A servo motor with a 60 mm square face, a Ø50 pilot and four M5 on Ø70 must stand off a housing wall, with its shaft pointing at the wall and a belt running from its pulley to a joint 61.8 or 74.4 mm away. The wall has two M6 threads, 22.5 mm from the motor's axis toward the joint and 38.25 mm to either side; the motor's face belongs 29 mm from the wall, and its Ø42.3 pulley turns between 5.5 and 21.5 mm. Where the joint is 61.8 mm away, two M4 screw heads, 7 mm across and 4 mm high, stand on the wall 35.6 mm from the motor's axis toward the joint and 26.2 mm to either side. Belt pull reaches 200 N at peak, the motor must shift 1.5 mm either way to set the tension, and each arm has three such places, so 1,200 are needed a year for dry, closed housings.

The belt has to leave between the wall and the motor, so the part becomes a bridge: a 6 mm plate on two legs, 55 mm apart inside, which leaves over 6 mm beside the pulley. The plate's underside is 23 mm from the wall, 1.5 mm clear of the pulley.

I mill it from a 6061-T6 block, which keeps the motor's seat parallel to the feet. The legs are 4 mm thick and 22 mm long, and stand only on the joint's side, where the wall has its threads.

The feet are 8 mm thick, with 6.6 mm slots that allow the 1.5 mm either way. At the nearer joint, though, legs with square corners would meet the two M4 heads after 1.4 mm, 0.1 mm short of the need. So each leg has a 1.5 mm bevel on the upright inner edge of its end toward the joint, which clears the head by 0.7 mm with the motor shifted the full 1.5 mm. Two M6 screws at 6 N m press with about 5 kN each. At a friction of 0.15 they hold 1.5 kN, against a belt pull of 200 N. The screws need 12 mm washers: a bare head has only about 15 mm² to bear on beside the slot, and would press it at over 300 N/mm², more than 6061-T6 stands.

The part in CadQuery (millimetres):

```python
"""Large motor bracket."""

import cadquery as cq

LEAD = 0.5
CLEAR = {3: 3.4, 4: 4.5, 5: 5.5, 6: 6.6, 8: 9, 10: 11}
TENSION = 1.5
LEG_BEVEL = 1.5  # keeps the legs' inner corners off two screw heads at the nearer joint

# The motor's face
pilot, pcd, motor_screw = 50, 70, 5

# A motor's bridge over its belt. X runs away from the joint, Z away from the wall.
length, height, plate = 62, 29, 6
inside, leg, half, foot = 27.5, 31.5, 45, 8
start, end = -31, -9
slot_x, screw = -22.5, 6

# One leg with its foot
support = (
    cq.Workplane("YZ")
    .workplane(offset=start)
    .polyline([(inside, 0), (half, 0), (half, foot), (leg, foot), (leg, height), (inside, height)])
    .close()
    .extrude(end - start)
    .edges("|Z and <X and <Y")
    .chamfer(LEG_BEVEL)
)

# The plate with the motor's seat
seat = (
    cq.Workplane("XY", origin=(0, 0, height - plate))
    .box(length, 2 * leg, plate, centered=(True, True, False))
    .faces(">Z")
    .workplane()
    .hole(pilot)
    .edges(">Z and %CIRCLE")
    .chamfer(LEAD)
    .copyWorkplane(cq.Workplane("XY", origin=(0, 0, height)))
    .polarArray(pcd / 2, 45, 360, 4)
    .hole(motor_screw)
)

# Slots along X, in which a motor slides to tension its belt
adjusting_slots = (
    cq.Workplane("XY")
    .pushPoints([(slot_x, way * (leg + half) / 2) for way in (1, -1)])
    .slot2D(2 * TENSION + CLEAR[screw], CLEAR[screw])
    .extrude(foot)
)

result = seat.union(support).union(support.mirror("XZ")).cut(adjusting_slots)
```
